Two wheel motors lie end to end across the middle of a driverless carrier, over an opening in its floor. Dirt from there must not reach the bays in front and behind. Datum: floor level at the vehicle's centre; x across, y to the rear, z up, in mm.

What the cover must suit:
- Side webs with inner faces at x ±205, to which it is welded; floor sheet with its top at z 43, open between y ±70.
- Motors 80 square on an axis at z 100, with sockets on top up to z 160, between x ±68 and ±128. They rise and fall 15.
- Motor leads that leave upward.
- A floor-code reader, 84 tall with its lens, which must look down from z 95 to 105. It has four M4 screws at x ±14, y ±31 and a 12 mm plug on top.
- A battery drawer behind, from y 83, whose tongue, 60 wide and 3 thick, lies on the floor sheet and needs holding down.

150 a year.

A channel turned upside down walls off both bays with two folds, and brush strips cover its cable windows. It is 3 mm S235, laser cut and folded, 410 long to meet both webs and 160 wide, so its legs stand on the floor sheet outside the opening.

The top's height comes from the reader. Hung under a face at z 187, its lens is 103 above the floor. That also leaves 12 mm over the motor sockets at the top of their travel. The reader's four holes are tapped M4 in the sheet, and its plug passes a 20 mm hole.

The motor leads go up through two 106 x 56 windows centred at x ±105. They span x 52 to 158, so every socket lies below an opening and the leads can flex as the motors move.

Left open, these windows would miss the need to keep dirt out: what is thrown up through them could drop into either bay. So each window gets two bought brush strips on top, 110 long and 10 wide, along its long edges, with bristles 35 long that meet round the leads. The strips lie from y 32 to 42 on either side, 1 clear of the rubber trim on the windows' edges, and their bristles overlap by 6 in the middle. Their screws have eight more holes tapped M4 in the sheet, at x ±75 and ±135, y ±37. There a key reaches them from above, beside the wiring ducts, which come in over the hood to x ±145.

The rear leg has a slot 61 wide and 4 high at its foot. The drawer's tongue slides in and is held down there, without a screw that nobody could reach.

CAD program (OpenSCAD, mm):

```openscad
// Motor hood. Walls the battery's and the charger's bays off from the floor's opening, with brush strips over its cable windows, and carries the code camera.

$fn = 96;
eps = 0.01;

BOTH = [-1, 1];

pan_z = 40;
pan_t = 3;
floor_z = pan_z + pan_t;
web_x = 205;

// the hood over the wheel motors and its cable windows
sheet_t = 3;
tunnel_y = 80;
tunnel_z = 190;
hatch_x = 105;
hatch_w = 106;
hatch_h = 56;
hatch_r = 12;

// the brush strips' M4 screws, from the middle of each cable window
brush_x = 30;
brush_y = 37;
screw_d = 4;

tongue_x = 30;

// the code camera's hole and its ears' screws
camera_d = 20;
camera_screws = [28, 62];

// An upright section, y across and z up, with its two top corners rounded.
module arch(y, z0, z1, r) {
    hull() {
        translate([-y, z0]) square([2 * y, 1]);
        for (s = BOTH) translate([s * (y - r), z1 - r]) circle(r);
    }
}

// The section of bent sheet, t thick, with inner radius r.
module folded(t, r) {
    difference() {
        arch(tunnel_y, floor_z, tunnel_z, r + t);
        arch(tunnel_y - t, floor_z - eps, tunnel_z - t, r);
    }
}

module window(w, h, r) {
    offset(r) square([w - 2 * r, h - 2 * r], center = true);
}

module top_openings() {
    for (s = BOTH) translate([s * hatch_x, 0]) {
        window(hatch_w, hatch_h, hatch_r);
        for (u = BOTH, v = BOTH)
            translate([u * brush_x, v * brush_y]) circle(d = screw_d);
    }
    circle(d = camera_d);
    for (u = BOTH, v = BOTH)
        translate([u * camera_screws[0] / 2, v * camera_screws[1] / 2]) circle(d = screw_d);
}

module hood() {
    difference() {
        rotate([90, 0, 90])
            linear_extrude(2 * web_x, center = true)
                folded(sheet_t, sheet_t);

        // the tongue's notch
        translate([-tongue_x - 0.5, 0, floor_z - eps])
            cube([2 * tongue_x + 1, tunnel_y + eps, sheet_t + 1 + eps]);

        translate([0, 0, tunnel_z - sheet_t - eps])
            linear_extrude(sheet_t + 2 * eps)
                top_openings();
    }
}

hood();
```
